A forklift's forks hook over the top edge of a 20 mm steel carriage plate. This part backs the plate just below that edge. Heights are from the plate's lower edge, widths from the centreline.

- Each fork pulls the top of the plate forward with 11 kN. The forks can be set as close as 150 mm from the middle.
- The plate is held by two 20 mm side plates behind this part, centred 276 mm either side.
- The hooks' toes reach down behind the plate to a height of 395 mm and slide along its whole 800 mm width.
- Windows in the plate end at 298.5 mm.
- An M10 stud for the height sensor's wire screws into the back, 65 mm to the right, at 354 mm.

One per truck.

With the forks set close together, each pulls 126 mm inboard of its side plate, and the moment between them is 11 kN x 126 mm = 1.39 kNm. The strip of 20 mm plate above the windows, 108.5 mm high, would see 192 MPa on its own. I weld an 80 x 20 mm flat bar to its back and count the two as one section, 80 mm high and 40 mm thick. At the stud's hole, the weakest place, the modulus is about 19,300 mm³ and the stress 72 MPa.

The bar lies from 314 to 394 mm. Its top is 1 mm below the hooks' toes, and its foot stays on solid plate above the windows. A square top edge would leave no room for a weld: a 5 mm fillet would reach up to 399 mm and block the toes, and with no weld there the forks would peel the plate off the bar. The top front edge therefore has a 6 mm x 45° bevel along the whole length, to be filled with weld and ground flush, so that the forks slide freely. At 780 mm it ends 10 mm short of the plate on each side, which leaves a ledge for the weld.

The M10 hole is tapped at mid-height. S355 matches the plate, and stock flat bar needs only sawing, the bevel and one tapped hole.

The model, in build123d:

```python
"""Upper bar. X points forward, Y up and Z to the right. The origin is at mid-width on the lower front edge, 314 mm above the plate's lower edge."""

import functools
from build123d import *

WIRE_SPOT = (-115, -65)
CARRIAGE_HALF = 400
BAR_T = 20
BAR_H = 80
TOP_BEVEL = 6  # weld groove, filled and ground flush to clear the hooks' toes
ON_BASE = (Align.CENTER, Align.CENTER, Align.MIN)
S355 = "structural steel S355"
DARK = "#26282d paint"
PIECES = {}


def piece(**entry):
    def listed(make):
        make = functools.cache(make)
        make.title = make.__name__[5:].replace("_", " ").capitalize()
        PIECES[make.title] = entry if "bought" in entry else {"folder": make.__name__[5:], **entry}
        return make
    return listed


def made(material, finish, **words):
    return piece(material=material, finish=finish, **words)


def block(w, h, z0, z1, spot=(0, 0), r=0, place=Location(), mode=Mode.ADD):
    with BuildSketch(Plane(place * Pos(*spot, z0)), mode=Mode.PRIVATE) as sketch:
        RectangleRounded(w, h, r) if r else Rectangle(w, h)
    extrude(sketch.sketch, z1 - z0, mode=mode)


def boss(d, z0, z1, spots=((0, 0),), place=Location(), mode=Mode.ADD):
    with Locations(*[place * Pos(*spot, z0) for spot in spots]):
        Cylinder(d / 2, z1 - z0, align=ON_BASE, mode=mode)


def holes(d, spots=((0, 0),), place=Location(), reach=700):
    boss(d, -reach, reach, spots, place, Mode.SUBTRACT)


TIE_FACE = Rot(0, 90, 0) * Rot(0, 0, 90)  # on the bar: x up, y toward the right


def tie_spots(spots):
    return [(z, -y) for y, z in spots]


@made(S355, DARK)
def make_carriage_bar():
    with BuildPart() as part:
        block(BAR_T, BAR_H, 10 - CARRIAGE_HALF, CARRIAGE_HALF - 10, (-BAR_T / 2, BAR_H / 2))
    return part.part


@made(S355, DARK)
def make_upper_bar():
    with BuildPart() as part:
        add(make_carriage_bar())
        chamfer(part.edges().group_by(Axis.Y)[-1].sort_by(Axis.X)[-1], TOP_BEVEL)  # top front edge
        holes(10, tie_spots([(WIRE_SPOT[1], BAR_H / 2)]), TIE_FACE)
    return part.part


result = make_upper_bar()
```
